Two toothed shafts in a gripper must move equally and oppositely. This gear links them. Heights are from the floor of its pocket, on the gear's axis.
- Racks: module 1, 20 degree pressure angle, pitch lines 9 mm either side of the axis, tooth middle at 4.5 mm height. Their tooth tips are 4.5 mm wide.
- Axle: 5.96 mm, fixed in the floor, from which it stands 9.5 mm high.
- A wave washer, 6.7 x 9.3 mm, presses down with 17 N at 7.5 mm height. A 9.6 mm boss ends at 7.95 mm, above the washer.
- Room: 21 mm diameter, 9.5 mm high.
- It is lowered between the racks when they are already in place, and must find their gaps.
- It passes up to 90 N from rack to rack, over 95.5 degrees, 60 cycles a minute, greased.
- 5,000 a year.

Pitch lines 9 mm from the axis with module 1 fix 18 teeth. I hob them in steel C45, then harden the gear and grind its bore. At its tip a rack tooth leaves 4.5 mm of contact, so 90 / (4.5 x 1 x 0.31) = 65 MPa at the root, a light load for this steel.

The working face is 6 mm wide, from 1.5 to 7.5 mm. Below it, another millimetre of tooth has chamfered tips and countersunk gaps, which lead the gear into both racks as it goes down.

An 11 mm hub, 0.5 mm high, keeps the teeth off the pocket's floor. On top, a 14 mm collar gives fingers or tweezers a hold, and its 10.4 mm bore leaves room for the boss and the wave washer. The axle keeps the washer central, to 0.37 mm, before it can touch the collar. Hub and collar are smaller than the 15.5 mm root circle, so the hob runs out freely. Each tooth is thinned by 0.06 mm for backlash.

The model, in CadQuery:

```python
"""Pinion. The hub keeps the teeth off the pocket's floor; their lower ends are pointed."""

from math import acos, cos, hypot, pi, radians, sin, tan
import cadquery as cq

LEAD = 0.3  # lead-in chamfers
MODULE, TEETH, PRESSURE_ANGLE, BACKLASH, ROOT_R = 1, 18, 20, 0.06, 0.3
PINION_W, PINION_HUB_D, PINION_HUB_L, PINION_BORE = 6, 11, 0.5, 6
TOOTH_LEAD, GAP_SINK_D = 1, 2.6  # below the working face the tips are chamfered and the gaps countersunk, to find the racks
COLLAR_D, COLLAR_ID, COLLAR_H = 14, 10.4, 1.5  # the pinion is gripped by it, and the wave washer lies in it
PITCH_R = MODULE * TEETH / 2
TOOTH_PITCH = pi * MODULE
DEDENDUM = 1.25 * MODULE
PINION_TOP = PINION_HUB_L + TOOTH_LEAD + PINION_W


def half_section(steps):
    """The outline to revolve about Z, through corners given as (diameter, place along the axis)."""
    return cq.Workplane("XZ").polyline([(d / 2, at) for d, at in steps]).close()


def mouth(d, edge, at=0):
    """The chamfered mouth of a hole that runs in from the place given."""
    return [(0, at), (d + 2 * edge, at), (d, at + edge)]


def through_hole(d, edge, length):
    return [*mouth(d, edge), (d, length - edge), (d + 2 * edge, length), (0, length)]


def pinion_teeth():
    """Involute teeth, the first on +x."""
    def involute(angle):
        return tan(angle) - angle

    def polar(r, angle):
        return r * cos(angle), r * sin(angle)

    base_r, root_r, tip_r = PITCH_R * cos(radians(PRESSURE_ANGLE)), PITCH_R - DEDENDUM, PITCH_R + MODULE
    half_base = (TOOTH_PITCH / 2 - BACKLASH) / (2 * PITCH_R) + involute(radians(PRESSURE_ANGLE))
    radii = [base_r + (tip_r - base_r) * (k / 5) ** 2 for k in range(6)]
    step = 2 * pi / TEETH
    outline = cq.Workplane("XY", origin=(0, 0, PINION_HUB_L)).moveTo(*polar(root_r, -half_base))
    for middle in (k * step for k in range(TEETH)):
        rising, falling = [
            [polar(r, middle + side * (half_base - involute(acos(base_r / r)))) for r in radii] for side in (-1, 1)]
        outline = (
            outline
            .lineTo(*rising[0])
            .spline(rising[1:], includeCurrent=True)
            .threePointArc(polar(tip_r, middle), falling[-1])
            .spline(falling[-2::-1], includeCurrent=True)
            .lineTo(*polar(root_r, middle + half_base))
            .threePointArc(polar(root_r, middle + step / 2), polar(root_r, middle + step - half_base))
        )
    return (
        outline.close()
        .extrude(TOOTH_LEAD + PINION_W)
        .edges("|Z")
        .filter(lambda e: hypot(e.Center().x, e.Center().y) < (root_r + base_r) / 2)
        .fillet(ROOT_R)
    )


tip_d, length = 2 * (PITCH_R + MODULE), PINION_TOP + COLLAR_H
tip_chamfer = [(tip_d - 2 * TOOTH_LEAD, PINION_HUB_L), (tip_d + 2 * TOOTH_LEAD, PINION_HUB_L), (tip_d + 2 * TOOTH_LEAD, PINION_HUB_L + 2 * TOOTH_LEAD)]
collar = [
    (COLLAR_ID, PINION_TOP), (COLLAR_D, PINION_TOP), (COLLAR_D, length - LEAD), (COLLAR_D - 2 * LEAD, length),
    (COLLAR_ID + 2 * LEAD, length), (COLLAR_ID, length - LEAD)]
gap_sink = cq.Solid.makeCone(GAP_SINK_D / 2, 0, GAP_SINK_D / 2)
gap_sinks = (
    cq.Workplane("XY", origin=(0, 0, PINION_HUB_L))
    .polarArray(PITCH_R, 180 / TEETH, 360, TEETH)
    .eachpoint(lambda place: gap_sink.moved(place))
)

result = (
    cq.Workplane("XY")
    .circle(PINION_HUB_D / 2)
    .extrude(PINION_HUB_L)
    .union(pinion_teeth())
    .cut(half_section(tip_chamfer).revolve(360, (0, 0, 0), (0, 1, 0)))
    .cut(gap_sinks)
    .union(half_section(collar).revolve(360, (0, 0, 0), (0, 1, 0)))
    .cut(half_section(through_hole(PINION_BORE, LEAD, PINION_TOP)).revolve(360, (0, 0, 0), (0, 1, 0)))
)
```
